- Carries an encoder read head and a limit-switch board on a moving table.
- Datum: table's middle x = 0, beam's middle plane y = 0, floor z = 0.
- Table: far face y 38.5, underside z 66.5; M3 threads at x -9 and 51, z 72, reached only from the far side.
- Scale on the beam: face y 25.2. The head must stand 0.8 mm off it, square, without adjustment.
- Head: 36 × 14.8 × 13.5 mm, centred at x 40, top at z 60.5, two M3 screws from below, 25 mm apart. Its 3.5 mm cable arrives from the left at z 54.
- Board: 34 × 16 mm, centred at x 0, z 52, facing the beam, its back at y 31.5 on 0.5 mm washers; M2.5 screws at x ±6, z 47.5.
- Nothing beyond y 42.
- The 11 g head sees up to 180 m/s², so 2 N.
- Clean room; 200 a year.

A gap without adjustment means that machined faces must set it. An upstand 3.2 mm thick lies on the table's far face, and a fence 1.5 mm high stops the head's back at y 40.8. From there the 14.8 mm head ends at y 26.0, which is 0.8 mm off the scale. The same two faces keep it square.

Milled 6061-T6, anodised, suits this. Fence and head seat are cut from below, the table's seat from above. Strength isn't an issue at 2 N.

A 6 mm shelf under the table takes the head's screws in through threads. Beside it a leg 34 mm wide drops to z 44 and holds the board. The head's cable has to pass this leg, so a groove 4.5 mm high crosses it and leaves a 2 mm web.

The table screws are M3 with button heads to ISO 7380, 1.65 mm high. These sink 1.7 mm into the upstand, and the outside ends at y 41.7, within the limit. Cap heads, 3 mm high, would stand out to y 43.

The model, in OpenSCAD:

```openscad
// Sensor bracket.

$fn = 96;
eps = 0.01;

CLEARANCE = 3.4;  // M3
COUNTERBORE = 6.5;  // M3
LEAD_IN = 0.3;
RAIL_SEAT = 64;
BLOCK_GAP = 2.5;
BACK_Y = 25;
TABLE_Y = [-44.5, 38.5];
UNDERSIDE = RAIL_SEAT + BLOCK_GAP;
POCKET_R = 3.5;
SCALE_Z = 54;
SCALE_T = 0.2;
HEAD_X = 40;
HEAD = [36, 14.8, 13.5];
HEAD_GAP = 0.8;
HEAD_SCREWS = 25;
HEAD_Y = BACK_Y + SCALE_T + HEAD_GAP + HEAD[1] / 2;

// sensor bracket
HOLDER_X = [-17, 59];
HOLDER_Y = [27, 41.7];
HOLDER_Z = [UNDERSIDE - 6, UNDERSIDE];

// the upstand lies on the table's far face and the head on the fence: they set gap and yaw
UPSTAND_TOP = 77;
FENCE_Y = HEAD_Y + HEAD[1] / 2;
FENCE_H = 1.5;

// from the far side
HOLDER_SCREWS = [for (x = [-9, 51]) [x, HOLDER_Y[1], 72]];
HOLDER_SINK = 1.7;

HEAD_HOLES = [for (s = [-1, 1]) [HEAD_X + s * HEAD_SCREWS / 2, HEAD_Y, HOLDER_Z[0]]];
LIMIT_W = 34;
LIMIT_H = 16;
LIMIT_Z = 52;
LEG_Y = 32;
LEG_BOTTOM = LIMIT_Z - LIMIT_H / 2;
LEG_GROOVE = 4.5;
GROOVE_Y = 34;
SWITCH_Z = 47.5;
LIMIT_SCREW_X = [-6, 6];


// A (y, z) profile, extruded between the given pair of x coordinates.
module along_x(x) {
    translate([x[0], 0, 0])
        rotate([90, 0, 90])
            linear_extrude(x[1] - x[0])
                children();
}

// A through tapped hole that enters at the origin and runs along +z.
module tapped(d, depth) {
    translate([0, 0, -eps])
        cylinder(d = d, h = depth + 2 * eps);
    translate([0, 0, -eps])
        cylinder(r = d / 2 + LEAD_IN, h = eps);
    cylinder(r1 = d / 2 + LEAD_IN, r2 = d / 2, h = LEAD_IN);
}

// A through screw hole with its counterbore at the origin, along +z.
module counterbored(sink, depth) {
    translate([0, 0, -eps]) {
        cylinder(d = COUNTERBORE, h = sink + eps);
        cylinder(d = CLEARANCE, h = depth + 2 * eps);
    }
}

// Plate with the upstand along its far edge.
module holder() {
    along_x(HOLDER_X)
        polygon([
            [HOLDER_Y[0], HOLDER_Z[0]],
            [HOLDER_Y[1], HOLDER_Z[0]],
            [HOLDER_Y[1], UPSTAND_TOP],
            [TABLE_Y[1], UPSTAND_TOP],
            [TABLE_Y[1], HOLDER_Z[1]],
            [HOLDER_Y[0], HOLDER_Z[1]]
        ]);
}

// Fence behind the head, with a round inner corner at the leg.
module fence() {
    x0 = LIMIT_W / 2;
    translate([0, 0, HOLDER_Z[0] - FENCE_H])
        linear_extrude(FENCE_H)
            polygon(concat(
                [
                    [x0, HOLDER_Y[1]],
                    [HOLDER_X[1], HOLDER_Y[1]],
                    [HOLDER_X[1], FENCE_Y]
                ],
                [for (a = [90 : 360 / $fn : 180])
                    [x0 + POCKET_R + POCKET_R * cos(a),
                     FENCE_Y - POCKET_R + POCKET_R * sin(a)]]
            ));
}

// Leg for the limit switch, grooved on its far side.
module leg() {
    along_x([-LIMIT_W / 2, LIMIT_W / 2])
        polygon([
            [LEG_Y, LEG_BOTTOM],
            [HOLDER_Y[1], LEG_BOTTOM],
            [HOLDER_Y[1], SCALE_Z - LEG_GROOVE / 2],
            [GROOVE_Y, SCALE_Z - LEG_GROOVE / 2],
            [GROOVE_Y, SCALE_Z + LEG_GROOVE / 2],
            [HOLDER_Y[1], SCALE_Z + LEG_GROOVE / 2],
            [HOLDER_Y[1], HOLDER_Z[0]],
            [LEG_Y, HOLDER_Z[0]]
        ]);
}

difference() {
    union() {
        holder();
        fence();
        leg();
    }

    for (p = HOLDER_SCREWS)
        translate(p)
            rotate([90, 0, 0])
                counterbored(HOLDER_SINK, HOLDER_Y[1] - TABLE_Y[1]);

    for (p = HEAD_HOLES)
        translate(p)
            tapped(3, HOLDER_Z[1] - HOLDER_Z[0]);

    for (x = LIMIT_SCREW_X)
        translate([x, HOLDER_Y[1], SWITCH_Z])
            rotate([90, 0, 0])
                tapped(2.5, HOLDER_Y[1] - LEG_Y);
}
```
